Design the rod that links one piston of an air cylinder to its yoke. Zero is the face where it seats on the yoke. Ahead of that come 2 mm of yoke and an 8 mm high M8 x 1 nut, tightened to 7 N m. The piston seats at 93.2 mm behind zero; it has a 7 mm bore, 9 mm long, and is clamped by an M6 nut from 102.2 to 110.2 mm, at 3 N m. That nut has holes for a pin spanner, which holds the rod while the M8 nut is tightened. A 5 x 1 O-ring must seal piston to rod. The rod slides in 10 mm bushes with 0.03 mm of play, at up to 1 m/s, through a seal that is pushed on from the yoke end and whose free lip is 9.5 mm across. Air pushes with 314 N and pulls with 236 N; end stops jerk it with about 560 N. It sees damp air. 6,000 a year.

Damp air and a sliding seal ask for a smooth rod that doesn't rust. I turn both ends on cold-drawn 303 stainless, then grind and polish the shank to 9.97 mm.

The yoke end is an M8 x 1 stud, 10 mm long, with a 6.6 mm relief. The 7 N m gives about 4.4 kN, so 128 MPa there. The shoulder starts at 9.4 mm, inside the seal's free lip, and rises at 20°, so the lip rides up without being cut.

At the other end, a 6.97 mm pilot centres the piston. Its 5.4 mm groove squeezes the O-ring by 20%. The pilot is 7 mm long, 2 mm shorter than the bore, so the nut clamps the piston and never bottoms on the pilot. The M6 tail has a 4.6 mm relief, at about 150 MPa from 3 N m, and ends 0.5 mm inside the nut.

CAD program (FreeCAD, mm):

```python
"""Piston rod.

z = 0 is the front tip of the stud, 10 mm ahead of the face that seats on the yoke, and the rod runs toward -z.
"""

import math
import FreeCAD as App
import Part
from FreeCAD import Vector

STROKE = 40
EDGE = 0.3  # broken edges and lead-ins
ROD_LEAD = 20
RUN_PLAY = 0.03  # rod in its bushes, pilot in the piston
M6 = (6, 1)
M8_FINE = (8, 1)
CLIP_LIP = 1
CLIP_T = 1
RETAINER_T = 1
ORING_GROOVE_DEPTH = 0.8
ORING_GROOVE_W = 1.4
ROD_D = 10
ROD_FINISHED_D = ROD_D - RUN_PLAY
ROD_LEAD_L = EDGE / math.tan(math.radians(ROD_LEAD))  # at the yoke's shoulder; it starts inside the rod seal's free lips
RELIEF_W = 1.5  # thread reliefs
STUD_RELIEF_D, TAIL_RELIEF_D = 6.6, 4.6
STUD_TIP_D = 6.6
TAIL_TIP_D, TAIL_SETBACK = 4.6, 0.5  # the tail ends inside the M6 nut, here called the holder
PILOT_D, PILOT_L = 7, 7  # carries the piston
PILOT_GROOVE_FROM, PILOT_GROOVE_D = 3, PILOT_D - 2 * ORING_GROOVE_DEPTH  # its O-ring parts the two chambers
CARTRIDGE_L = 34
RETAINER_PLAY = 0.2  # so that the retaining ring always goes in
CARTRIDGE_AT = CLIP_LIP + CLIP_T + RETAINER_T + RETAINER_PLAY  # behind the body's front face
CUSHION_H = 4.5
RECESS_DEPTH = 2.5
CUSHION_PROUD = CUSHION_H - RECESS_DEPTH
PISTON_L = 11.5
HOLDER_L = 8
YOKE_T = 12
YOKE_GAP = 10  # to the body, retracted
POCKET_DEPTH = 8.5
ROD_SEAT_DEPTH = 1.5
NUT_H = 8
YOKE_AT = -(YOKE_GAP + STROKE + YOKE_T)
NUT_AT = YOKE_AT + POCKET_DEPTH - NUT_H
PISTON_AT = CARTRIDGE_AT + CARTRIDGE_L + CUSHION_PROUD
HOLDER_AT = PISTON_AT + PISTON_L
STUD_L = YOKE_AT + YOKE_T - ROD_SEAT_DEPTH - NUT_AT
SHANK_TO = PISTON_AT + RECESS_DEPTH - NUT_AT
PILOT_TO = SHANK_TO + PILOT_L
ROD_L = HOLDER_AT + HOLDER_L - TAIL_SETBACK - NUT_AT


def half_section(*corners):
    """The face to revolve about z, from corners (diameter, z)."""
    points = [Vector(d / 2, 0, z) for d, z in corners]
    return Part.Face(Part.makePolygon(points + points[:1]))


pilot = PILOT_D - RUN_PLAY
pilot_groove = -SHANK_TO - PILOT_GROOVE_FROM
section = half_section(
    # stud, with its thread relief
    (0, 0),
    (STUD_TIP_D, 0),
    (M8_FINE[0], -(M8_FINE[0] - STUD_TIP_D) / 2),
    (M8_FINE[0], RELIEF_W - STUD_L),
    (STUD_RELIEF_D, RELIEF_W - STUD_L),
    (STUD_RELIEF_D, -STUD_L),
    # shank
    (ROD_FINISHED_D - 2 * EDGE, -STUD_L),
    (ROD_FINISHED_D, -STUD_L - ROD_LEAD_L),
    (ROD_FINISHED_D, EDGE - SHANK_TO),
    (ROD_FINISHED_D - 2 * EDGE, -SHANK_TO),
    # pilot, with its O-ring groove
    (pilot, -SHANK_TO),
    (pilot, pilot_groove),
    (PILOT_GROOVE_D, pilot_groove),
    (PILOT_GROOVE_D, pilot_groove - ORING_GROOVE_W),
    (pilot, pilot_groove - ORING_GROOVE_W),
    (pilot, EDGE - PILOT_TO),
    (pilot - 2 * EDGE, -PILOT_TO),
    # tail, with its thread relief
    (TAIL_RELIEF_D, -PILOT_TO),
    (TAIL_RELIEF_D, -PILOT_TO - RELIEF_W),
    (M6[0], -PILOT_TO - RELIEF_W),
    (M6[0], (M6[0] - TAIL_TIP_D) / 2 - ROD_L),
    (TAIL_TIP_D, -ROD_L),
    (0, -ROD_L),
)
rod = section.revolve(Vector(0, 0, 0), Vector(0, 0, 1), 360)

result = rod
Part.show(result)
```
